Please design the foremost plate of a switch drive's frame. X and Y are from the main shaft's axis, Z from the plate's back face.

- Four M5 pillars behind it: X −36.5 and 76, Y −68 and 80.
- Shaft bush, 16 mm outside, at the axis. It takes 350 N sideways when someone leans on the handle.
- Pivot rod end, 8 mm, at (44, −48.5); M6 detent stud at (60, −20); cable grommet for a 10 mm hole at (40, 55).
- A 4 mm thick lock bolt slides through along Z at X −26.75. It fills Y −48 to 6, and has a 5 mm stem at Y −58.
- Sheet covers lie at Y 89 and −77, held by M4 screws at X −10 and 49.5, Z 14. A bonding screw comes from below at X 22, Z 18.
- A detent spring stands over that screw and presses down with up to 178 N.
- Room: X −44 to 82.5, Z up to 26.5.

Indoors; 3,000 a year.

One plate of S355, 2.5 mm thick, is laser cut, folded and zinc plated. At 3,000 a year the many openings do not justify a die.

Its upper and lower edges fold forward into flanges 79.5 mm wide that reach Z 25. Their outer faces lie at Y 89 and −77, against the covers. Five 5.4 mm holes take M4 clinch nuts, since 2.5 mm is thin for a thread. The lower flange also carries the detent spring: 178 N × 16.8 mm over 79.5 × 2.5² / 6 mm³ gives 36 MPa.

Bush and pivot seats are reamed, because they align the shaft and the rod. The pillar holes are 5.3 mm, so the plate can settle on those two before it is screwed down.

The lock bolt's slots leave 0.2 mm a side and guide it. Small paired slots take a cable tie.

The model, in CadQuery:

```python
"""Front plate."""

import cadquery as cq

PLAY = 0.2  # a side, on moulded and laser-cut faces
EDGE = 0.3
PLATE = 2.5  # brackets and frame plates
LEVER = 4  # sliders, cranks, forks, lock bolt and lock disc
SKIN = 1.5  # drive covers
BOX_BOTTOM = -80
BOX_TOP = 92
FRAME = (-42.5, 82, -75, 87)  # left, right, bottom, top of the frame plates
FRONT_PLATE = 190
PILLARS = [(x, y) for x in (-36.5, 76) for y in (-68, 80)]
PILLAR_HOLE = 5.3
FRONT_SCREWS = [(-10, 204), (49.5, 204)]
BOND_SCREW = (22, 208)  # below: holds and earths the drive front
FLANGE_MARGIN = 10  # beside a cover screw
CLINCH_M4 = 5.4
KEY_HOLE = (40, 55)
GROMMET = 10
TIE_SLOT, TIE_BRIDGE = (2.5, 4), 4  # for cable ties
FRONT_TIES = [(12, 55, 90)]
BUSH = 16
PIVOT = (44, -48.5)
PIN = 8
ANCHOR_HOLE = 6.2
DETENT_PIVOT = (60, -20)
PADLOCK_X = -30
PADLOCK_BOTTOM = -48
BOLT_X = PADLOCK_X + (PLATE + LEVER) / 2
BOLT_FINGER = 12
BOLT_STEM = 5
BOLT_STEM_Y = -58


def oblong(x0, x1, y0, y1):
    """A block as thick as the plate."""
    return (
        cq.Workplane("XY")
        .center((x0 + x1) / 2, (y0 + y1) / 2)
        .rect(abs(x1 - x0), abs(y1 - y0))
        .extrude(PLATE)
    )


def flange(body, left, right, level, reach):
    """A flange folded from a frame plate's upper or lower edge between two reliefs; level is the middle of its thickness."""
    way = 1 if level > 0 else -1
    root = level - way * 2.5 * PLATE
    bend = root + way * PLATE
    outside = level + way * PLATE / 2
    inside = level - way * PLATE / 2
    relief = oblong(left - PLATE, right + PLATE, root, level + way * 20).edges("|Z").fillet(1)
    fold = (
        cq.Workplane("YZ", origin=(left, 0, 0))
        .moveTo(root, 0)
        .lineTo(bend, 0)
        .tangentArcPoint((outside, 2 * PLATE), relative=False)
        .lineTo(outside, reach)
        .lineTo(inside, reach)
        .lineTo(inside, 2 * PLATE)
        .tangentArcPoint((bend, PLATE), relative=False)
        .lineTo(root, PLATE)
        .close()
        .extrude(right - left)
    )
    return body.cut(relief).union(fold)


def cover_screw_holes(body, spots, level, depth, diameter):
    """Holes in what lies at the box's top or bottom."""
    way = 1 if level > 0 else -1
    holes = (
        cq.Workplane("XZ", origin=(0, level, 0))
        .pushPoints([(x, z - depth) for x, z in spots])
        .circle(diameter / 2)
        .extrude(way * 7)
    )
    return body.cut(holes)


# reamed holes with a chamfered mouth, then the plain ones
part = (
    oblong(*FRAME)
    .faces(">Z")
    .workplane(origin=(0, 0, 0))
    .hole(BUSH)
    .pushPoints([PIVOT])
    .hole(PIN)
    .faces("<Z")
    .edges("%CIRCLE")
    .chamfer(EDGE)
    .edges("(<X or >X) and |Z")
    .fillet(3)
    .pushPoints(PILLARS)
    .hole(PILLAR_HOLE)
    .pushPoints([DETENT_PIVOT])
    .hole(ANCHOR_HOLE)
    .pushPoints([KEY_HOLE])
    .hole(GROMMET)
)

for x, y, turn in FRONT_TIES:
    part = part.cut(
        cq.Workplane("XY", origin=(x, y, 0))
        .transformed(rotate=(0, 0, turn))
        .rarray(TIE_BRIDGE + TIE_SLOT[0], 1, 2, 1)
        .rect(*TIE_SLOT)
        .extrude(PLATE)
    )

for bottom, top in (
    (PADLOCK_BOTTOM, BOLT_FINGER / 2),
    (BOLT_STEM_Y - BOLT_STEM / 2, BOLT_STEM_Y + BOLT_STEM / 2),
):
    part = part.cut(
        oblong(BOLT_X - LEVER / 2 - PLAY, BOLT_X + LEVER / 2 + PLAY, bottom - PLAY, top + PLAY)
    )

for level, way in ((BOX_TOP, 1), (BOX_BOTTOM, -1)):
    part = flange(
        part,
        FRONT_SCREWS[0][0] - FLANGE_MARGIN,
        FRONT_SCREWS[1][0] + FLANGE_MARGIN,
        level - way * (2 * SKIN + PLATE / 2),
        25,
    )
    part = cover_screw_holes(part, FRONT_SCREWS, level, FRONT_PLATE, CLINCH_M4)
part = cover_screw_holes(part, [BOND_SCREW], BOX_BOTTOM, FRONT_PLATE, CLINCH_M4)

result = part
```
